Every gripper we ship needs a permanent label with its type, serial number and highest air pressure. It goes on an upright flat of the anodised aluminium housing, midway between two jaws. The clear area there is about 95 mm wide and 50 mm high.

The wall behind is an air cylinder, and I don't want extra holes in it. The label meets oil mist, PTFE grease and wiping with a rag, indoors. It has to be readable at arm's length. We build 200 grippers a year, each with its own serial number.

Three short lines of 2.5 mm letters fit on a plate 33 by 12 mm, well inside the flat. It is glued on, so the cylinder wall stays undrilled.

I use 0.5 mm aluminium 5052, dark anodised. Oil doesn't attack it, light marking stands out on it, and it expands with the housing, so heat doesn't work on the glue. Printed film would be cheaper, but rag and grease lift its edges sooner.

The outline is laser-cut, which needs no punch for 200 a year. Its corners are rounded to 2 mm so that a rag doesn't catch them.

CAD program (build123d, mm):

```python
"""Nameplate."""

from build123d import *

LABEL_L = 33
LABEL_H = 12
LABEL_T = 0.5
LABEL_R = 2

with BuildPart() as plate:
    with BuildSketch():
        RectangleRounded(LABEL_L, LABEL_H, LABEL_R)
    extrude(amount=LABEL_T)

result = plate.part
```
